- Covers one pair of air windows in the cast adaptor between a diesel and its alternator. A fan turns at 1,500 rpm just inside them.
- Datum: the adaptor's axis, at the middle of its waist.
- The waist is a cylinder of radius 198, with 98 of plain length between the fillets of its flanges.
- The two windows sit side by side, each 108 across and 88 along the axis, with a rib of 24 between them.
- M6 threads lie in the waist at mid-length, 46 degrees to each side of the rib's middle.
- About 0.09 m³/s of warm air leaves through the pair (estimate, to be tested).
- Protection IP23: nothing 12.5 across may enter.
- 800 a year.

Fingers must stay out while the alternator's cooling air gets through, so the slots are narrow and many. Each is 7 wide, well under the 12.5 limit, and 41 long.

There are 27 slots in each of two rows, 3 degrees apart, which leaves webs of 3.4. About 44 of the 54 lie over the windows: 44 x 7 x 41 = 12,600 mm². At 0.09 m³/s the air leaves at about 7 m/s. Spray through the slots is still to be tested.

The screen is a strip of 1.52 DC01. It is laser-cut flat, rolled to the waist's radius of 198 and powder coated. It spans 100 degrees, which takes in both screws with 4 degrees beyond each. Its width of 92 laps the windows by 2 on each side and stays 3 clear of the flanges' fillets.

The two screw holes are 7.6, so a rolled strip may be 0.8 out at each M6 screw.

CAD program (FreeCAD, mm):

```python
"""Outlet screen."""

import FreeCAD as App
import Part
from FreeCAD import Vector

GUARD = 1.52
CLEAR = {4: 4.5, 5: 5.5, 6: 6.6, 8: 9, 10: 11, 12: 13.5}
ADAPTOR_R = 198
SCREEN_W, SCREEN_ARC, SCREEN_ANGLE = 92, 100, 46
SCREEN_SLOT, SCREEN_SLOTS, SCREEN_FIELD, SCREEN_ROWS = (7, 41), 27, 78, (-22, 22)

ORIGIN = Vector(0, 0, 0)
X_AXIS = Vector(1, 0, 0)
Z_AXIS = Vector(0, 0, 1)

profile = Part.Face(Part.makePolygon([
    Vector(ADAPTOR_R, 0, -SCREEN_W / 2),
    Vector(ADAPTOR_R + GUARD, 0, -SCREEN_W / 2),
    Vector(ADAPTOR_R + GUARD, 0, SCREEN_W / 2),
    Vector(ADAPTOR_R, 0, SCREEN_W / 2),
    Vector(ADAPTOR_R, 0, -SCREEN_W / 2),
]))
profile.rotate(ORIGIN, Z_AXIS, -SCREEN_ARC / 2)
screen = profile.revolve(ORIGIN, Z_AXIS, SCREEN_ARC)

cutters = []
slot_w, slot_h = SCREEN_SLOT
for z in SCREEN_ROWS:
    slot = Part.makeBox(10, slot_w, slot_h, Vector(ADAPTOR_R - 5, -slot_w / 2, z - slot_h / 2))
    for i in range(SCREEN_SLOTS):
        angle = -SCREEN_FIELD / 2 + i * SCREEN_FIELD / (SCREEN_SLOTS - 1)
        cutters.append(slot.rotated(ORIGIN, Z_AXIS, angle))

hole = Part.makeCylinder((CLEAR[6] + 1) / 2, 10, Vector(ADAPTOR_R - 5, 0, 0), X_AXIS)
for angle in (-SCREEN_ANGLE, SCREEN_ANGLE):
    cutters.append(hole.rotated(ORIGIN, Z_AXIS, angle))

result = screen.cut(cutters)
Part.show(result)
```
